On cartons, bags and textured sheet, this part makes the airtight edge of a vacuum cup whose nominal diameter is 75 mm. It is formed on a part-cured polyurethane body of 70 Shore A, whose front face is given from the foot of the joint: 35.3 mm across at height 0, widening at 14° to the axis to 37.1 mm at 3.7 mm, then a cone rising outward at 23° to 66.9 mm at 10.0 mm, with the corner between them rounded to 2.3 mm. There the body ends in an edge 1.4 mm thick, square to the cone, rounded to 0.6 mm at its front corner and 68 mm across at the back. The joint must last while the cup folds and the cone flattens, at -0.7 bar and a pull of 173 N, between 10 and 45 °C. At least 30 mm must stay open in the middle, and the height above the foot is limited to 14 mm. Plan for 10,000 a year.

Sealing on texture calls for a very soft edge, and the firm body behind it already carries the load. I therefore cast polyurethane of 30 Shore A straight onto the part-cured body and cure both as one, with no glue. The body's cone offers about 2,650 mm² of bond, so 173 N averages under 0.1 MPa.

The sealing face follows the body's 23° cone as a skin 1.2 mm thick: enough to bed into texture, with firm support close behind. Past the body's 68 mm edge the lip is soft right through for the last 3.5 mm, out to 75 mm, where the rim is 2.6 mm high and can follow an uneven surface.

Inward, the skin rounds into a 34 mm throat with a 3.5 mm radius. It thins to nothing along the 14° slant, so the edge in the throat, which is strained as the cup folds, is a taper and not a step. The whole lip is 12 mm high. A polished mould half forms the sealing face.

The model, in OpenSCAD:

```openscad
/*
Lip. Origin: the foot of the bond.

The whole cup's section is drawn first, with heights from the end of its neck, 20 mm below that foot. The lip is then cut from it.
*/

$fn = 180;

FLANGE_D = 30;
EDGE = 0.3;
// a metal ring in the cup's neck
COLLAR_D = 35;
COLLAR_T = 1.6;
COLLAR_R = 0.5;
HUB_D = 21;
HUB_L = 5.4;
LIP_D = 75;
CUP_H = 32;
LIP_SLOPE = 23;
RIM_T = 2.6;
RIM_R = 1.3;
RIM_BACK_R = 0.4;
CREST_R = 2;
RIM_W = 1.8;  // the flat behind the rim
THROAT_D = 34;
THROAT_Z = 22;
THROAT_R = 3.5;
WAIST_R = 1.8;
BOND_Z = 20;
SCARF = 14;  // from the axis: in the throat the soft grade runs out at this slant, so its edge is no notch
SKIN = 1.2;  // of soft polyurethane over throat and flare
// the bond comes out here, where the lip hardly bends
FLARE_D = 68;
FLARE_R = 0.6;
BEAD_D = 64.6;
BEAD_Z = 11;
BEAD_T = 3.6;
BEAD_TOP_R = 1.6;
BEAD_BOTTOM_R = 1;
CREASE_D = 61;
CREASE_R = 0.6;
UPPER_SLOPE = 31;
LOWER_SLOPE = 25;
FOLD_D = 53;
FOLD_R = 2;
WALL = 2.4;
NECK_D = 42.5;
NECK_EDGE_R = 0.5;
NECK_DRAFT = 1;
NECK_BLEND_R = 3;
MOAT_R = 1;
PAD_OUTER_D = 32;
PAD_INNER_D = 21.2;
PAD_Z = 9.5;
PAD_EDGE_R = 0.2;
LEDGE_D = 19.2;
LEDGE_Z = 7.5;
// in the end of the neck, round a sealing ridge
RECESS_D = FLANGE_D + 0.6;
RECESS_DEPTH = 1.4;
// the ridge ends flush with the neck, and the hub stands back by the squeeze
SEAL_D = 25;
SEAL_W = 1.8;
SEAL_SQUEEZE = 0.6;
BED_Z = SEAL_SQUEEZE + HUB_L;  // the collar's top, above the end of the neck

// Where the lines through a and b meet, each at its slope in degrees.
function meet(a, slope_a, b, slope_b) =
    let (
        m = tan(slope_a),
        n = tan(slope_b),
        r = (b[1] - a[1] + m * a[0] - n * b[0]) / (m - n)
    )
    [r, a[1] + m * (r - a[0])];

// The place at radius r on the line through point.
function along(point, slope, r) = [r, point[1] + (r - point[0]) * tan(slope)];

// The place at that distance above the line through point, square to it.
function beside(point, slope, distance) =
    [point[0] - distance * sin(slope), point[1] + distance * cos(slope)];

THROAT_CENTRE = [THROAT_D / 2 + THROAT_R, THROAT_Z];
LIP_FACE = beside(THROAT_CENTRE, LIP_SLOPE, THROAT_R);
LIP_BACK = [LIP_D / 2 - RIM_W, CUP_H - RIM_T];
CHAMBER_ROOF = beside(THROAT_CENTRE, -UPPER_SLOPE, -THROAT_R);
FOLD_CENTRE = along(beside(CHAMBER_ROOF, -UPPER_SLOPE, -FOLD_R), -UPPER_SLOPE, FOLD_D / 2 - FOLD_R);
CHAMBER_FLOOR = beside(FOLD_CENTRE, LOWER_SLOPE, -FOLD_R);
UPPER_CREASE = [CREASE_D / 2, BEAD_Z + BEAD_T];
BOND_FOOT = [THROAT_CENTRE[0] - sqrt(pow(THROAT_R, 2) - pow(THROAT_Z - BOND_Z, 2)), BOND_Z];
FLARE_FACE = beside(LIP_FACE, LIP_SLOPE, -SKIN);
FLARE_EDGE = along(LIP_BACK, LIP_SLOPE, FLARE_D / 2);
LOWER_CREASE = meet(beside(CHAMBER_FLOOR, LOWER_SLOPE, -WALL), LOWER_SLOPE, [0, BEAD_Z], 0);

function xy(corner) = [corner[0], corner[1]];
function unit(v) = v / norm(v);

// The points of the arc that rounds a corner between its two neighbours.
function fillet(before, corner, after) =
    let (
        p = xy(corner),
        radius = corner[2],
        u = unit(xy(before) - p),
        v = unit(xy(after) - p),
        half = acos(u * v) / 2,
        inward = unit(u + v),
        centre = p + inward * radius / sin(half),
        middle = atan2(-inward[1], -inward[0]),
        turn = sign(v[0] * u[1] - v[1] * u[0]) * (90 - half),
        steps = max(4, ceil($fn * (180 - 2 * half) / 360))
    )
    [for (i = [0 : steps])
        let (angle = middle + turn * (2 * i / steps - 1))
        centre + radius * [cos(angle), sin(angle)]];

// A half section, through corners [r, z, fillet radius].
module section(corners) {
    n = len(corners);
    polygon([
        for (i = [0 : n - 1])
            each corners[i][2] > 0
                ? fillet(corners[(i + n - 1) % n], corners[i], corners[(i + 1) % n])
                : [xy(corners[i])]
    ]);
}

// Lip and bellows as one wall.
module cup_section() {
    section([
        // Across the end of the neck: the recess, with the sealing ridge in it.
        [HUB_D / 2, RECESS_DEPTH, 0],
        [SEAL_D / 2 - SEAL_W / 2, RECESS_DEPTH, EDGE],
        [SEAL_D / 2 - SEAL_W / 6, 0, EDGE],
        [SEAL_D / 2 + SEAL_W / 6, 0, EDGE],
        [SEAL_D / 2 + SEAL_W / 2, RECESS_DEPTH, EDGE],
        [RECESS_D / 2, RECESS_DEPTH, EDGE],
        [RECESS_D / 2 + RECESS_DEPTH / 2, 0, EDGE],
        // Up the outside: neck, lower cone, bead, upper cone, waist, back of the lip, rim.
        [NECK_D / 2, 0, NECK_EDGE_R],
        [each meet(LOWER_CREASE, LOWER_SLOPE, [NECK_D / 2, 0], 90 - NECK_DRAFT), NECK_BLEND_R],
        [each LOWER_CREASE, CREASE_R],
        [BEAD_D / 2, BEAD_Z, BEAD_BOTTOM_R],
        [BEAD_D / 2, BEAD_Z + BEAD_T, BEAD_TOP_R],
        [each UPPER_CREASE, CREASE_R],
        [each meet(UPPER_CREASE, -UPPER_SLOPE, LIP_BACK, LIP_SLOPE), WAIST_R],
        [each LIP_BACK, CREST_R],
        [LIP_D / 2, CUP_H - RIM_T, RIM_BACK_R],
        [LIP_D / 2, CUP_H, RIM_R],
        // Down the inside: sealing face, throat, fold, floor, pads.
        [each meet(LIP_FACE, LIP_SLOPE, [0, CUP_H], 0), CREST_R],
        [each meet(LIP_FACE, LIP_SLOPE, CHAMBER_ROOF, -UPPER_SLOPE), THROAT_R],
        [each meet(CHAMBER_ROOF, -UPPER_SLOPE, CHAMBER_FLOOR, LOWER_SLOPE), FOLD_R],
        [each along(CHAMBER_FLOOR, LOWER_SLOPE, PAD_OUTER_D / 2), MOAT_R],
        [PAD_OUTER_D / 2, PAD_Z, PAD_EDGE_R],
        [PAD_INNER_D / 2, PAD_Z, PAD_EDGE_R],
        // Through the neck: the ledge that covers the collar, and the collar's bed.
        [PAD_INNER_D / 2, LEDGE_Z, EDGE],
        [LEDGE_D / 2, LEDGE_Z, PAD_EDGE_R],
        [LEDGE_D / 2, BED_Z, 0],
        [COLLAR_D / 2, BED_Z, COLLAR_R],
        [COLLAR_D / 2, BED_Z - COLLAR_T, COLLAR_R],
        [HUB_D / 2, BED_Z - COLLAR_T, COLLAR_R],
    ]);
}

// All that lies on the lip's side of the bond.
module soft_section() {
    start = along(BOND_FOOT, 90 - SCARF, THROAT_D / 2);
    edge_slope = 90 + LIP_SLOPE;
    section([
        [0, start[1], 0],
        [each start, 0],
        [each meet(BOND_FOOT, 90 - SCARF, FLARE_FACE, LIP_SLOPE), THROAT_R - SKIN],
        [each meet(FLARE_FACE, LIP_SLOPE, FLARE_EDGE, edge_slope), FLARE_R],
        [each meet([0, THROAT_Z], 0, FLARE_EDGE, edge_slope), 0],
        [LIP_D, THROAT_Z, 0],
        [LIP_D, 2 * CUP_H, 0],
        [0, 2 * CUP_H, 0],
    ]);
}

module lip() {
    rotate_extrude()
        translate([0, -BOND_Z])
            intersection() {
                cup_section();
                soft_section();
            }
}

lip();
```
